A thumb lever is needed for the latch that locks a drone's folding arm. It covers the tail of a steel channel hook, 15 mm wide, and turns with it. Measured from the pivot, a 3 mm pin across the arm, the hook's top is 12 mm up and its tail ends 31 mm outboard; a 2 mm pin joins hook and lever 26.5 mm outboard and 5 mm up. A spring under the hook, 17 mm outboard, resists with up to 1.4 N m as the lever is pressed down through 14°. Below lies the arm: its top is 7.5 mm under the pivot as far as 32 mm out, and 10.5 mm under it beyond. Gloved, wet hands use it outdoors; 36,000 a year.

The steel edge of the hook would hurt a thumb, and its tail is short. A moulded cap in PA6-GF30 cures both. It runs to 47 mm from the pivot, so 1.4 N m needs about 33 N at 42 mm.

The cap is a shell with 2 mm walls, open below and toward the hook's nose, and it drops over the channel with 0.2 mm on each side. Both pins pass through it, so it can't turn on the hook. Their holes are drilled after moulding, at 3.3 and 2.2 mm, which spares two side cores.

The lower edge rises toward the tip. With the lever pressed through its 14°, the tip still stands about 3 mm above the arm. The far end has 5 mm corners and the top edges 2.8 mm rounds for the hand, and the sides have 1° of draft.

The part in CadQuery (millimetres):

```python
"""Latch grip. x runs outboard along the arm's axis and z up; the pivot lies at x = 46, z = 25.5."""

import math
import cadquery as cq

DRAFT = 1
PIVOT_X = 46
PIN_Z = 25.5
PIN_D = 3
PIN_PLAY = 0.1
GRIP_PIN_X, GRIP_PIN_Z, GRIP_PIN_D = 72.5, 30.5, 2
HOOK_W = 15
HOOK_TOP = 37.5
GRIP_X, GRIP_WALL = (40, 93), 2
GRIP_EDGE = [(GRIP_X[0] - 1, 21), (53, 21), (GRIP_X[1] + 1, 29.5)]
BLOCK_H = 20

HOOK_HOLES = [(PIVOT_X, PIN_Z, PIN_D + PIN_PLAY), (GRIP_PIN_X, GRIP_PIN_Z, GRIP_PIN_D)]
GRIP_W = HOOK_W + 0.4 + 2 * GRIP_WALL


def grip_block(inset):
    # The outline is drawn at the wide lower end; the draft brings it to size at the top.
    spread = BLOCK_H * math.tan(math.radians(DRAFT))
    start = GRIP_X[0] - 4 * inset - spread
    end = GRIP_X[1] - inset + spread
    half = GRIP_W / 2 - inset + spread
    outline = (
        cq.Sketch()
        .polygon([(start, -half), (end, -half), (end, half), (start, half), (start, -half)])
        .vertices(">X")
        .fillet(5 - inset + spread)
    )
    return (
        cq.Workplane("XY", origin=(0, 0, HOOK_TOP + GRIP_WALL - inset - BLOCK_H))
        .placeSketch(outline)
        .extrude(BLOCK_H, taper=DRAFT)
        .faces(">Z")
        .edges("not <X")
        .fillet(2.8 - inset)
    )


below = (
    cq.Workplane("XZ")
    .polyline([*GRIP_EDGE, (GRIP_EDGE[-1][0], 0), (GRIP_EDGE[0][0], 0)])
    .close()
    .extrude(GRIP_W, both=True)
)

grip = grip_block(0).cut(grip_block(GRIP_WALL)).cut(below)

for x, z, d in HOOK_HOLES:
    grip = grip.cut(
        cq.Workplane("XZ").center(x, z).circle(d / 2 + PIN_PLAY).extrude(GRIP_W, both=True)
    )

result = grip
```
